- Turns the main rotor of an unmanned helicopter: 1,350 rpm, 17 N m in hover, 36 N m peak, 260 N of lift.
- Datum: underside of the lower bearing; heights upwards in mm.
- Bearings of 15 mm bore at 0 to 9 and 169 to 178.
- Below, a collar takes the lift, with a 4 mm cross bolt at -6.
- Drive sleeve, bore 15.02, from 14 to 68; a 5 mm shoulder bolt crosses it at 61, parallel to the collar's bolt.
- Lock ring, bore 15.02, from 178 to 188, with set screws.
- A swashplate ball of 15 mm bore slides between 208 and 248.
- Rotor hub socket, bore 14.97, from 254 to 286; a 5 mm shoulder bolt crosses it at 276, turned 44 degrees clockwise from the others, seen from above.
- Outdoors, in spray drift. Low mass matters.
- 150 a year.

Torque enters and leaves through 5 mm cross bolts, so the wall at those holes governs. With a 9 mm bore the wall is 3 mm. At 36 N m each side of the tube carries 36/0.012 = 3 kN, which is 200 MPa on 5 x 3 mm. Tempered 42CrMo4 takes that; aluminium would be close to its limit. Plain torsion is only 62 MPa.

The bore removes 36 % of the metal but only 13 % of the torsional stiffness. It also lets me start from 16 x 3.5 mm tube, with no deep drilling.

The tube is turned, cross-drilled, reamed at both 5 mm holes and ground all along. Up to 192 mm it measures 14.99 for the bearings. Above that it is 14.95, so that the swashplate ball slides freely and the hub's socket goes on. It is 298 mm long and ends 2 mm short of the socket's floor. Thin nickel plating keeps rust off.

The part in build123d (millimetres):

```python
"""Mast. It stands on z = 0, its lower end, which lies 14 mm below the brief's datum.

ROTOR_Z, MAST_FOOT, COLLAR_Z and GEAR_BOLT_Z are heights in the helicopter, where that datum lies at 362.
"""

import math
from collections import namedtuple
from build123d import *

RIGHT = (0, -1, 0)
STAND = (Align.CENTER, Align.CENTER, Align.MIN)
Drilling = namedtuple("Drilling", "at along d depth tap tap_depth through ream", defaults=(0, 0, False, False))
Turning = namedtuple("Turning", "outer inner edge", defaults=((), 0.3))


def polar(radius, angle):
    return radius * math.cos(math.radians(angle)), radius * math.sin(math.radians(angle))


ROTOR_Z = 660
ROTOR_AZIMUTH = -44
MAST_D, MAST_BORE, MAST_FOOT, MAST_SLIDE_D, MAST_SLIDE, MAST_PIN = 15, 9, 348, 14.95, 206, 5
COLLAR_Z = 350
GEAR_BOLT_Z = 423
HUB_BOLT = -22
COLLAR_BOLT = 6
MAST_L = ROTOR_Z - 14 - MAST_FOOT
MAST = Turning([(MAST_D - 0.01, 0, MAST_SLIDE), (MAST_SLIDE_D, MAST_SLIDE, MAST_L)], [(MAST_BORE, 0, MAST_L)], 0.5)  # ground all along, and thinner where the swashplate slides
MAST_HOLES = [Drilling((0, MAST_D / 2, COLLAR_Z + COLLAR_BOLT - MAST_FOOT), RIGHT, 4.1, MAST_D + 1), Drilling((0, MAST_D / 2, GEAR_BOLT_Z - MAST_FOOT), RIGHT, MAST_PIN, MAST_D + 1, ream=True)]
MAST_HOLES += [Drilling((*polar(MAST_D / 2, ROTOR_AZIMUTH + 90), ROTOR_Z + HUB_BOLT - MAST_FOOT), (*polar(1, ROTOR_AZIMUTH - 90), 0), MAST_PIN, MAST_D + 1, ream=True)]


def contour(steps, edge):
    """(radius, z) along a turned outside; along a bore, with a negative edge."""
    points = [(d / 2, z) for d, z0, z1 in steps for z in (z0, z1)]
    (r0, z0), (r1, z1) = points[0], points[-1]
    return [(r0 - edge, z0), (r0, z0 + abs(edge)), *points[1:-1], (r1, z1 - abs(edge)), (r1 - edge, z1)] if edge else points


def half_section(shape):
    outer = contour(shape.outer, shape.edge)
    inner = contour(shape.inner, -shape.edge) if shape.inner else [(0, outer[0][1]), (0, outer[-1][1])]
    with BuildSketch(Plane.XZ) as sketch:
        Polygon(*outer, *inner[::-1], align=None)
    return sketch.sketch


def drill(holes):
    for hole in holes:
        with Locations(Plane(hole.at, z_dir=hole.along).offset(-0.5)):
            Cylinder(hole.d / 2, hole.depth + 0.5, align=STAND, mode=Mode.SUBTRACT)
            if hole.tap:
                Cylinder(hole.tap / 2, hole.tap_depth + 0.5, align=STAND, mode=Mode.SUBTRACT)


shape = MAST
holes = MAST_HOLES

with BuildPart() as part:
    revolve(half_section(shape), Axis.Z)
    drill(holes)

result = part.part
```
